In a micro servo's gear train this gear is the last step before the output, and turns freely on a fixed 1.0 mm steel pin. Measured up from its underside, an 8-tooth pinion of module 0.3 drives it at 6.0 mm centres and reaches up to 2.07 mm, and it drives a 23-tooth wheel of module 0.4, also at 6.0 mm centres, between 2.15 and 6.45 mm; both mates have 20° teeth and matching profile shifts. Its neighbours on the pin limit it at -0.075 and 6.625 mm, another wheel turns 0.25 mm below it, and the case leaves a radius of 5.1 mm. The output carries 0.06 N m steadily and 0.18 N m for moments, in damp air; 20,000 a year.

At 0.18 N m the output wheel's teeth carry 0.18 N m / 4.6 mm = 39 N, and damp must not weaken them, so the material is acetal rather than nylon. Wheel and pinion are moulded as one piece, which needs no joint between them.

The centres give the teeth: 32 on the wheel and 7 on the pinion. The wheel is 10.0 mm across, just inside the case, and 1.9 mm thick, which leaves 0.25 mm below the output wheel. Seven teeth need a profile shift, here 0.4 module, against undercut. The pinion runs up to 6.55 mm, past the whole face of its mate, and 0.15 mm of end play remains in all.

The bore is 1.05 mm for a running fit, with a lead-in at the bottom. The pinion's free end is chamfered by 0.2 mm so that the output wheel slides on. A dimple, 0.5 mm deep in the underside, takes the gate, so that its mark can't rub on the wheel below.

CAD program (CadQuery, mm):

```python
"""Third gear."""

import math
import cadquery as cq

MESHES = [(0.2, 9, 47), (0.25, 10, 38), (0.3, 8, 32), (0.4, 7, 23)]
TEETH = [(0.45, 1.35, 0.75), (0.4, 1.35, 0.7), (0.35, 1.3, 0.65), (0.4, 1.3, 0.58)]
PRESSURE_ANGLE, BACKLASH = 20, 0.04
TIP_CLEARANCE = [0.35, 0.35, 0.2, 0.2]  # for each mesh, in modules; the nylon wheels need room to swell in damp air
ROOT_BLEND = [(0.15, 0.2), (0.25, 0.2)]  # for pinions and wheels, a point of the root: so far across the gap, and up toward the flank
TOOTH_CHAMFER = 0.2  # leads a wheel onto its pinion
GEAR_FACE, GEAR_GAP = [0.8, 1.0, 1.9, 4.3], 0.25  # of the first, second, third and output wheels
GEAR_Z = [(k + 1) * GEAR_GAP + sum(GEAR_FACE[:k]) for k in range(len(GEAR_FACE))]  # their undersides
RUN = 0.05
GATE_X, DIMPLE_D, DIMPLE_H = 2.5, 1.2, [0.35, 0.5, 0.5]  # the first, second and third wheels' gates lie in dimples
PIN_D = 1.0
THIRD_TOP = 9.1
BORE_LEAD = 0.15


def polar(radius, degrees):
    return radius * math.cos(math.radians(degrees)), radius * math.sin(math.radians(degrees))


def tooth_outline(stage, wheel):
    """The involute teeth of a mesh's pinion or wheel, with round roots; one tooth points along +X."""
    module, *counts = MESHES[stage]
    shift, *addenda = TEETH[stage]
    teeth, alpha = counts[wheel], math.radians(PRESSURE_ANGLE)
    pitch_r = module * teeth / 2
    base_r = pitch_r * math.cos(alpha)
    tip_r = pitch_r + module * addenda[wheel]
    root_r = tip_r - module * (sum(addenda) + TIP_CLEARANCE[stage])
    # A wheel's flank begins where the pinion's tip leaves it, and a wide blend stiffens the tooth below that
    pinion_roll = module * math.sqrt((counts[0] / 2 + addenda[0]) ** 2 - (counts[0] / 2 * math.cos(alpha)) ** 2)
    foot_r = math.hypot(base_r, module * sum(counts) / 2 * math.sin(alpha) - pinion_roll) if wheel else base_r
    across, up = ROOT_BLEND[wheel]
    root = [(0, 1), (across, up), (0.5, 0), (1 - across, up), (1, 1)]
    thickness = module * (math.pi / 2 + 2 * (-shift if wheel else shift) * math.tan(alpha)) - BACKLASH / 2
    flank = [foot_r + part * (tip_r - foot_r) for part in (0, 0.1, 0.3, 0.6, 1)]

    def half(radius):
        roll = math.acos(base_r / radius)
        return math.degrees(thickness / 2 / pitch_r + math.tan(alpha) - alpha - math.tan(roll) + roll)

    step = 360 / teeth
    gap = step - 2 * half(foot_r)
    outline = cq.Workplane("XY")
    for k in range(teeth):
        a = k * step
        outline = (
            outline.spline([polar(r, a - half(r)) for r in flank])
            .lineTo(*polar(tip_r, a + half(tip_r)))
            .spline([polar(r, a + half(r)) for r in reversed(flank)])
            .spline([polar(root_r + v * (foot_r - root_r), a + half(foot_r) + u * gap) for u, v in root])
        )
    return outline.close()


def tooth_chamfer(stage, z):
    """The ring that is cut from the tips of a pinion whose end lies at z."""
    module, teeth, _ = MESHES[stage]
    tip_r = module * (teeth / 2 + TEETH[stage][1])
    return (
        cq.Workplane("XZ")
        .polyline([(tip_r - TOOTH_CHAMFER, z), (tip_r + TOOTH_CHAMFER, z - 2 * TOOTH_CHAMFER), (tip_r + TOOTH_CHAMFER, z)])
        .close()
        .revolve(360, (0, 0), (0, 1))
    )


stage = 2
top = THIRD_TOP
shaft_d = PIN_D

gear = (
    tooth_outline(stage, wheel=True)
    .extrude(GEAR_FACE[stage])
    .union(tooth_outline(stage + 1, wheel=False).extrude(top - GEAR_Z[stage]))
    .cut(tooth_chamfer(stage + 1, top - GEAR_Z[stage]))
)

# The bore, with a lead-in at its lower mouth
gear = (
    gear.faces(">Z")
    .workplane(origin=(0, 0, 0))
    .hole(shaft_d + RUN)
    .edges(cq.selectors.NearestToPointSelector((0, 0, 0)))
    .chamfer(BORE_LEAD)
)

# The dimple keeps the gate's vestige off the wheel below
dimple = cq.Solid.makeCone(DIMPLE_D / 2 + DIMPLE_H[stage], DIMPLE_D / 2, DIMPLE_H[stage], pnt=cq.Vector(GATE_X, 0, 0))

result = gear.cut(cq.Workplane(obj=dimple))
```
